- Sixteen of these, stacked, form a bellows between a robot's arm sleeve and its elbow hood. The heat cloth doesn't stretch, and a bending elbow draws about 390 mm more of it at the front.
- Datum: column axis, x forward, in a level plane.
- Hood mouth: x from 135 to 482, y from -93 to 268, corners of about 97 mm radius. Two seams bulge its front by up to 9 mm more. Behind x = 240 the hood has cloth to spare, and a hose rail folds past.
- Arm casting inside the mouth: x from 244 to 413, y from 139 to 231, with round ends.
- A post 16 mm across stands out of that casting toward +y at x = 351, and leaves the hood through a cuff. Its underside is 53 mm above the closed stack.
- The closed stack hangs behind the hood's rim, out of direct radiation. When the elbow draws the hood up, the rim goes with it, and the open folds face the heat.
- It flexes with every move of the elbow.
- 320 a year.

Sixteen leaves must give 390 mm, so each has to unfold about 24 mm at the front, plus a seam at both edges. I make it 39 mm wide there. Less 14 mm for the two seams, that gives 16 x 25 = 400 mm, where a leaf 1 mm narrower gives only 384 mm. The inner edge lies 41 mm inside the mouth, measured square to it, all along the front and round its two corners back to x = 420. If the width is measured toward the middle of the mouth instead, a leaf 38 mm wide at mid-front falls to 32 mm or less near both front corners. Less the seams, that gives at most 16 x 18 = 288 mm, about 100 mm short. Behind x = 420 the leaf tapers, since the corner beside the arm ends only 39 mm from the casting.

The leaf is a crescent, open at the back where no extra cloth is needed. It narrows to 12 mm at its ends. Beside the arm the mouth lies only 37 mm from the casting, and a full-width leaf would rub on it.

A gap from x = 320 to 363 lets the post by, which stands at x = 343 to 359. The hood is drawn along the arm, which leans 16° forward. When the top leaf has risen past the post, by 53 + 16 = 69 mm, it has also moved 69 x tan 16° = 20 mm forward. A gap centred on the post would bring the end of the leaf behind it under the post. So this one reaches 20 mm further back, with 3 mm to spare there and 4 mm in front. Even if the elbow's draw falls off with the square of the distance from x = 240, the hood rises about 80 mm at the post, and uncut leaves catch under it after some 50 mm. A bridge 2 mm wide, clear of both seams, holds each leaf together until the stack is sewn. It can't be much wider, since the leaf is under 17 mm wide at the gap's rear end and the seams take 14 mm of that. Then all sixteen bridges must be snipped out, or they catch under the post too.

I ask the designer of the two bands, which join the stack to the arm sleeve and to the hood, to give both the same inner edge, 41 mm inside the mouth. The hood's band also needs the same gap, from x = 320 to 363.

The outer edge follows the hood's mouth, 2 mm inside it, so the stack folds without catching. Neighbours are sewn together along the inner and the outer edge in turn, which makes the bellows.

While the stack is closed and out of direct radiation, one layer of fabric 1 mm thick is enough, and the closed stack is only 16 mm high. Open, it faces the heat through a gap of up to 390 mm at the front, and I haven't shown that one layer is enough for that. The cloth must at least be aluminized on both faces, since the open folds show both, and it must be tried in that heat before the leaves are cut. The gap for the post then bares a strip of the arm casting, 43 mm wide and up to about 100 mm high, and the trial must cover that too. The leaves are laser-cut flat and all alike.

CAD program (FreeCAD, mm):

```python
"""Gusset leaf."""

import math
import FreeCAD as App
import Part
from FreeCAD import Vector


def sind(angle):
    return math.sin(math.radians(angle))


def cosd(angle):
    return math.cos(math.radians(angle))


def mix(a, b, t):
    return [u + (v - u) * t for u, v in zip(a, b)]


SHOULDER_OUT = 175
SHOULDER_HIGH = 495
LEAN = 16
PITCH = 26
SLEEVE_STATION = 640
DRAPE = 40
SLEEVE_TOP, HOOD_FRONT = 1030, 745
LEAF = 1
GUSSET_WIDE = (14, 41)
GUSSET_SPAN = (240, 420)
POST_GAP = (320, 363)  # from, to along x: lets the arm's post by; it reaches further back than the post, since the leaves move forward as they rise
BRIDGE = (256.7, 258.7)  # from, to along y: holds the leaf together across the gap, and is snipped out once the stack is sewn
ELBOW_TOP = (500, 1517)
HOOD_LIMBS = [
    ((SHOULDER_OUT, SHOULDER_HIGH, LEAN), [(-150, -200, 120, -70, 268, 50), (-60, -250, 225, -70, 268, 60), (60, -300, 245, -70, 268, 70), (200, -330, 215, -70, 268, 90), (310, -232, 200, -100, 268, 100),
                                           (520, -182, 160, -95, 268, 100), (650, -118, 140, -75, 268, 95), (900, -110, 115, -60, 268, 60), (1040, -105, 110, -60, 262, 50)]),
    ((*ELBOW_TOP, PITCH), [(-420, -225, 95, -165, 190, 75), (-360, -258, 120, -190, 235, 80), (-200, -296, 146, -205, 265, 85), (-58, -255, 150, -175, 240, 75)]),
    ((*ELBOW_TOP, PITCH), [(-200, -180, 165, -185, 110, 35), (60, -182, 160, -178, 110, 35), (120, -184, 150, -165, 110, 35), (160, -90, 70, -130, 100, 35)]),
    ((*ELBOW_TOP, PITCH), [(-312, -50, 115, -240, -100, 22), (-112, -70, 160, -240, -100, 22)]),
    ((*ELBOW_TOP, PITCH), [(-218, 60, 198, 60, 150, 30), (-95, 60, 184, 60, 150, 30)]),  # over the elbow's two buffers
    ((*ELBOW_TOP, PITCH), [(-100, -20, 110, 60, 150, 30), (20, -20, 110, 60, 145, 30)]),
    ((*ELBOW_TOP, PITCH + 90), [(0, -114, 130, -122, 122, 118), (700, -114, 130, -122, 122, 118)]),
]
HOOD_SPINE = [(350, 90, SLEEVE_TOP, 0, 0), (380, 60, 1230, 0, -25), (400, 10, 1330, 22, -14), (460, -10, 1410, 48, 0), (550, -10, 1465, 76, 10), (650, 0, 1435, 90, 10), (HOOD_FRONT, 0, 1390, 90, 0)]
HOOD_GRID = (120, 170)  # steps along and around
SEAMS = [
    (11, 9, [(411, 102, 452), (430, 180, 534), (453, 159, 746), (474, 173, 966), (500, 179, 1142)]),  # closing flap of the arm sleeve
    (10, 7, [(340, -70, 539), (348, -78, 684), (439, -64, 872), (487, 61, 1065)]),  # side seam of the arm sleeve
    (30, 42, [(SHOULDER_OUT + SLEEVE_STATION * sind(LEAN), y, SHOULDER_HIGH + SLEEVE_STATION * cosd(LEAN)) for y in (250, 290)]),  # cuff round the fire sleeve's post
]


def outside(p, limbs):
    """How far the point p lies outside the blended limbs."""
    least = 1e6
    for (x, z, tilt), rows in limbs:
        s, a = (p[0] - x) * sind(tilt) + (p[2] - z) * cosd(tilt), (p[0] - x) * cosd(tilt) - (p[2] - z) * sind(tilt)
        k = min(max(sum(row[0] < s for row in rows), 1), len(rows) - 1)
        t = min(max((s - rows[k - 1][0]) / (rows[k][0] - rows[k - 1][0]), 0), 1)
        _, a0, a1, y0, y1, r = mix(rows[k - 1], rows[k], t)
        u, v, w = max(a0 - a, a - a1) + r, max(y0 - p[1], p[1] - y1) + r, max(rows[0][0] - s, s - rows[-1][0]) + r
        gap = math.hypot(max(u, 0), max(v, 0), max(w, 0)) + min(max(u, v, w), 0) - r
        least = min(least, gap) - max(DRAPE - abs(least - gap), 0) ** 2 / (4 * DRAPE)
    return least


def laid_on(p, limbs):
    """The point of the limbs' skin that is nearest to p."""
    for _ in range(2):
        gap = outside(p, limbs)
        way = [outside([c + (i == k) for i, c in enumerate(p)], limbs) - gap for k in range(3)]
        p = [c - gap * w / max(math.hypot(*way), 0.7) ** 2 for c, w in zip(p, way)]
    return p


def spaced(line, count):
    """count + 1 points at even steps along a line of points."""
    run = [0]
    for a, b in zip(line, line[1:]):
        run.append(run[-1] + math.dist(a, b))
    points = []
    for k in range(count + 1):
        s = run[-1] * k / count
        i = min(sum(r <= s for r in run), len(line) - 1)
        points.append(mix(line[i - 1], line[i], (s - run[i - 1]) / (run[i] - run[i - 1])))
    return points


def eased(rings, stiffness):
    """Each point drawn a little toward its four neighbours."""
    return [rings[0], *([[(stiffness * own + sum(rest)) / (stiffness + 4) for own, *rest in zip(b[k], a[k], c[k], b[k - 1], b[(k + 1) % len(b)])] for k in range(len(b))] for a, b, c in zip(rings, rings[1:], rings[2:])), rings[-1]]


def ridge(p, a, b, width, height):
    """Height at p of a seam that runs from a to b."""
    t = min(max(sum((c - u) * (v - u) for c, u, v in zip(p, a, b)) / math.dist(a, b) ** 2, 0), 1)
    return height * math.exp(-((math.dist(p, mix(a, b, t)) / width) ** 2))


def lining():
    """The inner face of the elbow hood as rings of points, without its seams and creases."""
    along, around = HOOD_GRID
    rings = []
    for x, y, z, tilt, flare in [mix(a, b, k / 10) for a, b in zip(HOOD_SPINE, HOOD_SPINE[1:]) for k in range(10)] + [HOOD_SPINE[-1]]:
        ring = []
        for turn in range(90, 451, 6):
            way = (cosd(flare) * cosd(turn) * cosd(tilt) + sind(flare) * sind(tilt), cosd(flare) * sind(turn), sind(flare) * cosd(tilt) - cosd(flare) * cosd(turn) * sind(tilt))
            p = (x, y, z)
            while (gap := outside(p, HOOD_LIMBS)) < -0.05:
                p = [c - 0.8 * gap * w for c, w in zip(p, way)]
            ring.append(p)
        rings.append(spaced(ring, around)[:-1])
    rings = list(zip(*(spaced(line, along) for line in zip(*rings))))
    for sweep_number in range(9):
        if sweep_number == 6:
            rings[1:-1] = [[laid_on(p, HOOD_LIMBS) for p in ring] for ring in rings[1:-1]]
        rings = eased(rings, 1)
    return rings


def seam_height(p):
    """How far the seams stand out at p."""
    heights = [0]
    for width, height, line in SEAMS:
        for a, b in zip(line, line[1:]):
            if math.dist(p, a) + math.dist(p, b) < math.dist(a, b) + 5 * width:
                heights.append(ridge(p, a, b, width, height))
    return max(heights)


def lower_rim(rings, span=6):
    """The hood's lower mouth, moved outward by the seams within its level plane."""
    ring, rim = rings[0], []
    for k in range(0, len(ring), 2):
        p = ring[k]
        u = [b - a for a, b in zip(ring[k - 5], ring[(k + 5) % len(ring)])]
        v = [b - a for a, b in zip(p, rings[span][k])]
        normal = [u[j - 2] * v[j - 1] - u[j - 1] * v[j - 2] for j in range(3)]
        rise = seam_height(p) / math.hypot(*normal)
        slip = normal[2] / (v[2] or 1)
        rim.append([p[j] + rise * (normal[j] - slip * v[j]) for j in range(2)])
    return rim


thick = LEAF
gap = 2

centre, (back, front) = HOOD_SPINE[0][:2], GUSSET_SPAN
outer = sorted((p for p in lower_rim(lining()) if p[0] > back), key=lambda p: math.atan2(p[1] - centre[1], p[0] - centre[0]))
mouth = spaced(outer, 800)


def inward(p, by):
    return mix(p, centre, by / math.dist(p, centre))


def wide(p):
    return GUSSET_WIDE[0] + (GUSSET_WIDE[1] - GUSSET_WIDE[0]) * min((p[0] - back) / (front - back), 1) ** 2


def inset(p):
    """The inner edge's point beside p; along the front it lies the full width inside the mouth, measured square to it."""
    by = wide(p)
    while p[0] > front and (short := GUSSET_WIDE[1] - min(math.dist(inward(p, by), q) for q in mouth)) > 0.05:
        by += short
    return inward(p, by)


outline = [Vector(x, y, 0) for x, y in [inward(p, gap) for p in outer] + [inset(p) for p in outer[::-1]]]
piece = Part.Face(Part.makePolygon(outline + outline[:1])).extrude(Vector(0, 0, thick))
for y0, y1 in ((centre[1], BRIDGE[0]), (BRIDGE[1], 2 * BRIDGE[1])):  # the gap for the post, on both sides of the bridge
    piece = piece.cut(Part.makeBox(POST_GAP[1] - POST_GAP[0], y1 - y0, thick, Vector(POST_GAP[0], y0, 0)))

result = piece
Part.show(result)
```
